The fixed end of a linear actuator hangs on this part, which passes 3,400 N in push or pull to a 16 mm pin in a fork 25 mm wide, with cheeks of 20 mm radius. Measured rearward from the shim on the thrust bearings, which it must press on between 26 and 32 mm diameter, the housing's 32 mm bore ends in a flat face at 6 mm, with four M5 holes at 45 degrees to the pin and a 3 mm dowel at 90 degrees to it, all on a 43 mm circle; the pin's centre is at 50.5 mm. A turning locknut and screw end, 21 mm across, reach back to 16.5 mm, the joint must keep out dust and splashes, and 3,000 are needed a year.

Push and pull take different ways through this part. Push enters at the spigot's end, and its weakest section is the O-ring groove: 3,400 N over the ring from 26 to 29.7 mm, 162 mm², is 21 MPa. Pull comes through the 54 x 6 mm flange, at 850 N a screw. Aluminium 6061-T6 carries both easily and saves mass.

It is turned from bar, with spigot and flange in one chucking so that they run true. A hollow of 26 mm, 20 mm deep, clears the locknut and the screw's end.

Behind the flange the body is 32 mm round. Two milled flats make it 24 mm wide, 0.5 mm free on each side in the fork. They begin 24.5 mm before the pin's centre, so the cheeks can swing. Beside the hole 304 mm² remain, which is 11 MPa. The dowel hole sets the pin's direction, and anodising guards the surface.

The part in build123d (millimetres):

```python
"""Rear eye."""

import math
from build123d import *

STROKE = 200
CLOSED_LENGTH, STROKE_LEFT = 430, 12  # between the pins, and the travel that the rod as drawn has left to go out
SLIDE_FIT = 0.04
CLEARANCE_D = {3: 3.4, 4: 4.5, 5: 5.5}
DOWEL_D = 3
CORD_GLAND = 1.15
CORD_GROOVE = 2
THRUST_BEARING = (12, 32, 10)
NOSE_END = 47.5
THRUST_X = 21
EYE_PCD = 43
LOCKNUT_X, SHIM_T = THRUST_X + 2 * THRUST_BEARING[2], 0.5  # the shim, picked by depth gauge, takes up the outer rings' end play
EYE_X = LOCKNUT_X + SHIM_T
ROD_TIP = -538
PIN_D = 16
PIN_Z = 12
EYE_D, EYE_FLATS, EYE_FLANGE_D, EYE_FLANGE_T, EYE_SHOULDER_Z, EYE_END, EYE_HOLLOW_D, EYE_HOLLOW_L = 32, 24, 54, 6, 26, 14, 26, 20
EYE_PIN_Z = ROD_TIP + PIN_Z + STROKE - STROKE_LEFT + CLOSED_LENGTH - EYE_X
EYE_L, EYE_FLANGE_Z, EYE_SPIGOT_D, EYE_DOWEL_HOLE_D = EYE_PIN_Z + EYE_END, NOSE_END - EYE_X, THRUST_BEARING[1] - SLIDE_FIT, DOWEL_D + 0.05
EYE_SCREW_Z = EYE_FLANGE_Z + EYE_FLANGE_T
EYE = [(EYE_HOLLOW_D, 0, 0.3), (EYE_SPIGOT_D, 0, 0.5), (EYE_SPIGOT_D, EYE_FLANGE_Z), (EYE_FLANGE_D, EYE_FLANGE_Z, 0.4), (EYE_FLANGE_D, EYE_SCREW_Z, 0.6),
       (EYE_D, EYE_SCREW_Z), (EYE_D, EYE_L, 4), (0, EYE_L), (0, EYE_HOLLOW_L), (EYE_HOLLOW_D, EYE_HOLLOW_L)]
EYE_GROOVE = (THRUST_BEARING[1] - 2 * CORD_GLAND, 1.8, CORD_GROOVE)


def chamfered(profile):
    """The corners (diameter, z) of a closed profile, with its chamfers worked in."""
    corners = []
    for before, (d, z, *edge), after in zip(profile[-1:] + profile[:-1], profile, profile[1:] + profile[:1]):
        if not edge or not edge[0]:
            corners.append((d, z))
            continue
        for d_next, z_next, *_ in (before, after):
            share = edge[0] / math.hypot((d_next - d) / 2, z_next - z)
            corners.append((d + (d_next - d) * share, z + (z_next - z) * share))
    return corners


def section(profile, plane=Plane.XZ):
    """The half section of a round piece."""
    with BuildSketch(plane) as half:
        Polygon(*[(d / 2, z) for d, z in chamfered(profile)], align=None)
        for d, z, _, radius in (corner for corner in profile if len(corner) == 4):
            fillet(half.vertices().sort_by_distance((d / 2, z, 0))[0], radius)
    return half.sketch


def ring(bore, d, z, width):
    return section([(bore, z), (d, z), (d, z + width), (bore, z + width)])


def groove(size, out_to=100):
    """The section of a groove, from its floor to the open side."""
    return ring(size[0], out_to, *size[1:])


def circle_of(pcd, count, start):
    """Places (x, y) on a pitch circle."""
    return [(pcd / 2 * math.cos(a), pcd / 2 * math.sin(a)) for a in (math.radians(start + 360 * k / count) for k in range(count))]


EYE_HOLES, EYE_DOWEL = circle_of(EYE_PCD, 4, 45), (0, EYE_PCD / 2)

with BuildPart() as eye:
    revolve(section(EYE), Axis.Z)
    revolve(groove(EYE_GROOVE), Axis.Z, mode=Mode.SUBTRACT)
    with Locations((0, 0, EYE_SCREW_Z)):
        with Locations(*EYE_HOLES):
            Hole(CLEARANCE_D[5] / 2, EYE_FLANGE_T)
        with Locations(EYE_DOWEL):
            Hole(EYE_DOWEL_HOLE_D / 2, EYE_FLANGE_T)
    with BuildSketch(Plane.XY.offset(EYE_SHOULDER_Z)):
        with GridLocations(EYE_FLATS + EYE_D, 0, 2, 1):
            Rectangle(EYE_D, EYE_D)
    extrude(amount=EYE_L, mode=Mode.SUBTRACT)
    with Locations(Plane((EYE_FLATS / 2, 0, EYE_PIN_Z), z_dir=(1, 0, 0)), Plane((-EYE_FLATS / 2, 0, EYE_PIN_Z), z_dir=(-1, 0, 0))):
        CounterSinkHole(PIN_D / 2, PIN_D / 2 + 0.5, EYE_FLATS / 2, 90)

result = eye.part
```
